At the front of a small rover, accessories bolt to an upright face between two decks. Their pattern is a 12.7 mm bore with eight 3.56 mm holes on a 19.56 mm circle, one of them straight above the centre, and its centre lies midway between the decks. The decks' inner faces are 36.8 mm apart; each deck is 3.175 mm thick and has one slot, 12.7 mm across the rover and 3.475 mm wide, in line with that centre. An accessory may weigh 0.3 kg, with its weight 20 mm in front of the face. The user fits the piece without tools and can remove it. It works indoors, and 1,500 are needed a year.

The hole pattern sets the shape. A 30 mm disc leaves 3.4 mm outside the holes, and a 20 mm wide neck runs from it to each deck, blended with 3 mm radii. It is laser-cut from 3.175 mm ABS sheet, which fits the slot with 0.3 mm of play and is tough enough for snaps.

Each neck ends in a split tab, 12.6 mm wide. Its two prongs are 1.9 mm thick, with reliefs cut 4 mm into the neck, so they bend by 0.45 mm at 2.3 % strain. Between these cuts and the nearest pattern hole 2.8 mm remains. Wedges under the barbs hold the plate tight against the deck, so it stands by itself while the other deck goes on.

The accessory gives 2.9 N x 21.6 mm = 63 N mm about the plate's middle. The two decks share this equally, so at most 32 N mm bends the plate above or below its middle. Across the bore and two holes only 10.2 mm of width is left, with a section modulus of 17 mm³, so the stress is at most about 1.9 MPa.

CAD program (build123d, mm):

```python
"""Hub plate, drawn flat about the centre of its hole pattern: y is up on the rover, and z = 0 is the rear face."""

from build123d import *

INCH = 25.4
SHEET = INCH / 8
SHEET_PLAY = 0.3  # takes up the scatter of the sheet's thickness and of the cut
SLOT_LENGTH = INCH / 2
TAB_PLAY = 0.1  # along the slot, where the prongs spring
TAB_NECK = SHEET + SHEET_PLAY
TAB_HEIGHT = 6.4
TAB_NOTCH = 6.6
TAB_ROOT, TAB_STEM, TAB_ROOT_ROUND = 4, 1.9, 2  # the springy part of each prong
RELIEF_WIDTH = 1
BARB = 0.5
WEDGE, WEDGE_RISE = 0.25, 0.8  # a ramp under each barb keeps its prong bent by 0.1, so that an upright stands square and tight in one deck
BARB_LAND = 0.7
BARB_LEAD = 0.8
DECK_GAP = 36.8
HUB_BORE = INCH / 2  # Actobotics hub pattern: 1/2 inch bore, eight 0.140 inch holes on 0.770 inch
HUB_CIRCLE = 0.77 * INCH
HUB_HOLE = 0.14 * INCH
HUB_HOLES = 8
HUB_PLATE_DIA, HUB_PLATE_NECK, HUB_PLATE_BLEND = 30, 20, 3


def snap_tab(slot, barb, wedge):
    """A barbed tab that stands on y = 0 and catches behind a deck; the wedge bears on the slot's far edge."""
    half = (slot - TAB_PLAY) / 2
    with BuildSketch() as tab:
        Polygon((0, 0), (half, 0), (half, TAB_NECK - WEDGE_RISE), (half + wedge, TAB_NECK), (half + barb, TAB_NECK),
                (half + barb, TAB_NECK + BARB_LAND), (half + barb - BARB_LEAD, TAB_HEIGHT), (0, TAB_HEIGHT), align=None)
        mirror(about=Plane.YZ)
    return tab.sketch


def snap_cuts(slot, notch, stem, root, root_round, relief):
    """The notch that splits a tab into two prongs, their waists, and the relief beside each, so that a thumb can snap them."""
    with BuildSketch() as cuts:
        Rectangle(notch, 2 * TAB_HEIGHT, align=(Align.CENTER, Align.MIN))
        with Locations((0, (TAB_NECK - root) / 2)):
            RectangleRounded(slot - TAB_PLAY - 2 * stem, TAB_NECK + root, root_round)
        with Locations((0, (RELIEF_WIDTH - relief) / 2)), GridLocations(slot - TAB_PLAY + RELIEF_WIDTH, 0, 2, 1):
            SlotOverall(relief + RELIEF_WIDTH, RELIEF_WIDTH, rotation=90)
    return cuts.sketch


def deck_tab_cuts():
    """The cuts of a tab that holds a deck."""
    return snap_cuts(SLOT_LENGTH, TAB_NOTCH, TAB_STEM, TAB_ROOT, TAB_ROOT_ROUND, TAB_ROOT)


def hub_pattern():
    with BuildSketch() as pattern:
        Circle(HUB_BORE / 2)
        with PolarLocations(HUB_CIRCLE / 2, HUB_HOLES):
            Circle(HUB_HOLE / 2)
    return pattern.sketch


with BuildPart() as plate:
    with BuildSketch() as outline:
        Circle(HUB_PLATE_DIA / 2)
        Rectangle(HUB_PLATE_NECK, DECK_GAP)
        fillet(outline.vertices().filter_by(lambda v: HUB_BORE / 2 < abs(v.Y) < HUB_PLATE_DIA / 2), HUB_PLATE_BLEND)
        add(hub_pattern(), mode=Mode.SUBTRACT)
        with PolarLocations(0, 2), Locations((0, DECK_GAP / 2)):
            add(snap_tab(SLOT_LENGTH, BARB, WEDGE))
            add(deck_tab_cuts(), mode=Mode.SUBTRACT)
    extrude(amount=SHEET)

result = plate.part
```
